Design the support under the front edge of a strip track, where the front guide is also fastened. Coordinates: x forward from the track's datum line, y from mid-length, heights from the deck.

- Deck: 5 mm pins, 6 mm proud, at x = 91.5, y = ±300; M4 threads at x = 91.5, y = ±70, ±225, ±365. It opens behind x = 74.
- Track plates: undersides at 22.2 mm, over y = ±408, front edge at x = 103. M3 screws come through them at x = 92, y = ±129, ±141 and ±392, and reach up to 6.7 mm below them.
- An end post stands against each end at y = ±408. One M4 screw from each comes in at x = 92, height 8, and reaches 8.5 mm in.
- A sheet cover begins at x = 104.

It bears about 20 N of plate weight and light knocks on the guide. Thirty a year, for a clean, dry room.

The front guide and both end posts are screwed to this piece, so it needs threads in its top and both ends, and one straight top. A bar milled from precision aluminium plate does that: 23 mm wide, 22.2 mm high and 816 mm long. Its front face is flush with the track plates at x = 103 and leaves 1 mm to the cover.

Six M4 screws hold it to the deck, with heads sunk 5 mm so that the plates lie flat. The pins are 600 mm apart, so one gets a round hole and the other a slot along the bar.

The M3 threads are 7 to 8 mm deep, more than twice their diameter, because guides come off for service and aluminium threads wear. Each end has one M4 thread about 10 mm deep for the end post. Its drilling ends 2.5 mm short of the M3 hole near that end.

The model, in CadQuery:

```python
"""Front riser. x and y are the brief's; the deck's top, its zero for heights, is z = 272 here."""

import cadquery as cq

PITCH = {3: 0.5, 4: 0.7}
CORE = {3: 2.5, 4: 3.3}
CLEAR = {4: 4.5}
COUNTERBORE = {4: 7.8}
TIGHT = 0.02
PIN_D, PIN_LONG = 5, 12  # the locating pins, half in each piece
PIN_DEEP, PIN_SLOT = PIN_LONG / 2 + 0.2, 2  # far apart, the second stands in a slot, and their pitch may be 1 out

TRACK_Z = 300
DECK_Z = (252, 272)
TRACK_END = 408
TRACK_SEAM = 135
PLATE_T = 5.8
RISER_Z = (DECK_Z[1], TRACK_Z - PLATE_T)
FRONT_RISER_X = (80, 103)
RISER_MID = sum(FRONT_RISER_X) / 2
STRIP_X = (81, 103)
STRIP_T = 1.5
STRIP_MID = sum(STRIP_X) / 2
EYE_T = 2.5

RISERS_DOWN = [(RISER_MID, y) for y in (-365, -225, -70, 70, 225, 365)]
STRIPS_DOWN = [(STRIP_MID, s * (TRACK_SEAM + v)) for s in (-1, 1) for v in (-6, 6)]
EYE_DOWN = (STRIP_MID, -392)
FAR_STRIP_DOWN = (STRIP_MID, 392)
END_POST_Z = 280


def threads(body, workplane, points, d, depth):
    """Blind tapped holes, drilled three pitches deeper than the thread."""
    return (
        body.copyWorkplane(workplane)
        .pushPoints(points)
        .hole(CORE[d], depth + 3 * PITCH[d])
        .copyWorkplane(workplane)
        .pushPoints(points)
        .hole(d, depth)
    )


top = cq.Workplane("XY", origin=(0, 0, RISER_Z[1]))

body = (
    cq.Workplane("XY", origin=(RISER_MID, 0, RISER_Z[0]))
    .box(FRONT_RISER_X[1] - FRONT_RISER_X[0], 2 * TRACK_END, RISER_Z[1] - RISER_Z[0], centered=(True, True, False))
)

# Locating pins: a blind hole that ends in the drill's point, and a slot
pin_d = PIN_D + TIGHT
pin_hole = (
    cq.Workplane("XZ", origin=(RISER_MID, -300, DECK_Z[1]))
    .polyline([(0, 0), (pin_d / 2, 0), (pin_d / 2, PIN_DEEP), (0, PIN_DEEP + 0.3 * pin_d)])
    .close()
    .revolve(360, (0, 0, 0), (0, 1, 0))
)
pin_slot = (
    cq.Workplane("XY", origin=(RISER_MID, 300, DECK_Z[1]))
    .slot2D(PIN_SLOT + pin_d, pin_d, 90)
    .extrude(PIN_DEEP)
)
body = body.cut(pin_hole).cut(pin_slot)

# Screws down into the deck
body = body.copyWorkplane(top).pushPoints(RISERS_DOWN).cboreHole(CLEAR[4], COUNTERBORE[4], 5)

# Threads for the strips, the eye and the end posts
body = threads(body, top, STRIPS_DOWN + [FAR_STRIP_DOWN], 3, 14 - (PLATE_T + STRIP_T) + 2 * PITCH[3])
body = threads(body, top, [EYE_DOWN], 3, 16 - (PLATE_T + STRIP_T + EYE_T) + 2 * PITCH[3])
for plane, y in (("XZ", -TRACK_END), ("ZX", TRACK_END)):
    end = cq.Workplane(plane, origin=(STRIP_MID, y, END_POST_Z))
    body = threads(body, end, [(0, 0)], 4, 16 + 4.5 - 12 + 2 * PITCH[4])

result = body
```
